When a 12 kV vacuum interrupter breaks its current, the arc throws metal vapour outward, and a film of it on the ceramic tube would bridge the insulation; this part catches the vapour. It stands on the inside floor of the fixed end cap, round a 24 mm copper electrode and inside a ceramic of 46 mm bore; measured from that floor, the 28 mm contacts meet at 35 mm and open to 46 mm, and a 34 mm bellows shield comes down to 61.6 mm when they are closed. It carries no load, sits at the fixed contact's potential, goes through the vacuum brazing furnace with the bottle and must then give off no gas for 10,000 operations, at 3,000 pieces a year.

Vapour leaves the gap sideways, so the shield is a cup round the contacts, 42 mm across and 56 mm high. It ends 10 mm beyond the open gap and still stays 5 mm short of the closed bellows shield. There is 2 mm between it and the ceramic, and about 6 mm between its wall and the contacts.

A raw sheet edge facing the ceramic would concentrate the electric field. The rim is therefore turned inward to an opening of about 37 mm, so that a smooth bend faces outward.

That lip is narrower than the cup, and a solid drawing punch could not be pulled out past it. I spin the cup from 0.8 mm stainless 304, which stands the brazing heat and gives off little gas, and polish it. The floor has a 24 mm hole that centres the shield on the electrode, and the flat ring round it is brazed to the cap.

The model, in build123d:

```python
"""Vapour shield. Keeps the arc's vapour off the ceramic; its lip is turned in to ease the field."""

import math
from build123d import *

CUT = Mode.SUBTRACT


def bearing(a, b):
    return math.degrees(math.atan2(b[1] - a[1], b[0] - a[0]))


ELECTRODE_D = 24
SHIELD_T = 0.8
VAPOUR_SHIELD = (42, 56, SHIELD_T, ELECTRODE_D)
SHIELD_LIP = 37


def folded(points, t, radius):
    """The section of a strip t thick, bent along its middle line with this inside radius."""
    with BuildSketch() as face:
        with BuildLine():
            FilletPolyline(*points, radius=radius + t / 2)
            offset(amount=t / 2)
        make_face()
        for end, inner in ((points[0], points[1]), (points[-1], points[-2])):
            with Locations(Location(end, bearing(inner, end))):
                Rectangle(t, 2 * t, align=(Align.MIN, Align.CENTER), mode=CUT)
    return face.sketch


d, height, t, hole = VAPOUR_SHIELD
wall, lip = (d - t) / 2, (SHIELD_LIP + t) / 2
with BuildPart() as shield:
    revolve(Plane.XZ * folded([(hole / 2, t / 2), (wall, t / 2), (wall, height - 2 * (wall - lip)), (lip, height)], t, 4 * t), axis=Axis.Z)

result = shield.part
```
